- Job: hold a power plug and its two leads on a robot's leg drive, so that a tug on the cable never reaches the plug. It must fit and release without tools.
- Datum: the drive's axis (x = 0) and its circuit board's face (z = 0); x points outward.
- Plug: 15 wide, 5.4 high; its body and solder cups run from x 30 to 38.
- Socket for it, on the board and inside the window: 15 wide, 5.4 high, from x 16.5 to 30.
- Window in the drive's cover: 23.6 wide, 6 high. Its inner edge, at x 22.5, can be hooked from behind.
- Leads: two, 8 mm thick, leaving side by side along x. They are spliced to the plug inside, and potted.
- A moving arm passes at z 10.
- Pull on the cable: 50 N.
- Quantity: 120 a year.

Thin latches, a hollow and undercuts in one small piece suit powder-printed PA12, which needs no mould.

Two latches hook behind the window, one on each side. Each is 1.6 mm thick and 16.7 long from root to hook, and bends 0.6 to pass. The strain is 1.5 × 1.6 × 0.6 / 16.7² = 0.5%, which nylon takes again and again. A gap of 1.1 mm behind them lets two fingers squeeze them free. At 50 N each hook bears 25 N on 0.6 × 3 mm, or 14 MPa.

Separate prongs fill the window and take the cable's bending, so the latches only hold against pull.

The hood is 9.5 mm high: the 8 mm leads with thin walls, and still 0.5 below the passing arm. The lead holes are 7.8 mm, to grip the sheaths while the hollow behind them is potted. That hollow is open toward the board for filling.

The model, in FreeCAD:

```python
"""Leg plug hood."""

import FreeCAD as App
import Part
from FreeCAD import Vector


def outline(*corners):
    """A face in XY through corners (x, y)."""
    points = [Vector(x, y, 0) for x, y in corners]
    return Part.Face(Part.makePolygon(points + points[:1]))


def panel(x0, x1, y0, y1):
    return outline((x0, y0), (x1, y0), (x1, y1), (x0, y1))


def along_z(face, z0, z1):
    """Extrudes a sketch of (x, y)."""
    return face.translated(Vector(0, 0, z0)).extrude(Vector(0, 0, z1 - z0))


COVER_T = 3
CAP_ROOM = 9
SOCKET_X, SOCKET_W, SOCKET_H, SOCKET_GAP = (16.5, 30), 15, 5.4, 0.2
LEG_CABLE_D = 8
CABLE_D = 6
HOOD_W, HOOD_END, HOOD_SKIN, HOOD_GRIP, PORT_Y = 23.2, {LEG_CABLE_D: 50, CABLE_D: 47}, 0.75, 5, 5.5
CATCH_X, LATCH_ROOT, LATCH, BARB = 22.5, 39, (1.6, 3), 0.8  # the hood's two latches hook behind the cover's window: thick, high
CLAMP_NIP = 0.2


def lead_z(cable_d):
    """The leads' height over the board."""
    return cable_d / 2 + HOOD_SKIN


def make_plug_hood(cable_d):
    """Drawn on the board, like the socket. Both leads are drawn through its end, spliced to the plug and potted. Its two latches take their pull and its two prongs their
    bending into the cover's window; it clicks in without a tool, and lets go when the latches are squeezed."""
    (thick, high), mouth, end, w, top = LATCH, SOCKET_X[1], HOOD_END[cable_d], HOOD_W / 2, 2 * lead_z(cable_d)
    inner, body, hook, roof = SOCKET_W / 2 + SOCKET_GAP, w - thick - BARB - 0.3, CATCH_X - SOCKET_GAP, CAP_ROOM - COVER_T - SOCKET_GAP
    hood = along_z(outline((mouth, -body), (LATCH_ROOT, -body), (LATCH_ROOT, -w), (end, -w), (end, w), (LATCH_ROOT, w), (LATCH_ROOT, body), (mouth, body)), 0, top)
    # the two upright edges at the end
    corners = [e for e in hood.Edges if e.CenterOfMass.x > end - 0.01 and abs(e.CenterOfMass.z - top / 2) < 0.01]
    hood = hood.makeFillet(2, corners)
    added, removed = [], []
    for s in (1, -1):
        side = lambda *corners: outline(*((x, s * y) for x, y in corners))
        added.append(along_z(side((CATCH_X, inner), (mouth, inner), (mouth, body), (CATCH_X, body)), 0, roof))
        added.append(along_z(side((CATCH_X, inner), (mouth + 1, inner), (mouth + 1, w), (CATCH_X + 1, w), (CATCH_X, w - 1)), high + 0.5, roof))
        added.append(along_z(side((LATCH_ROOT, w - thick), (LATCH_ROOT, w), (hook, w), (hook, w + BARB), (hook - 0.5, w + BARB), (hook - 3, w - 0.6), (hook - 3, w - thick)), 0, high))
        removed.append(Part.makeCylinder((cable_d - CLAMP_NIP) / 2, HOOD_GRIP + 1, Vector(end, s * PORT_Y, top / 2), Vector(-1, 0, 0)))
    removed.append(along_z(panel(mouth, LATCH_ROOT + 1, -SOCKET_W / 2 - 0.1, SOCKET_W / 2 + 0.1), 0, SOCKET_H + 0.1))
    removed.append(along_z(panel(LATCH_ROOT + 1, end - HOOD_GRIP, 1.5 - w, w - 1.5), 0, top - 1))
    hood = hood.multiFuse(added).removeSplitter()
    for cutter in removed:
        hood = hood.cut(cutter)
    return hood.removeSplitter()


result = make_plug_hood(LEG_CABLE_D)
Part.show(result)
```
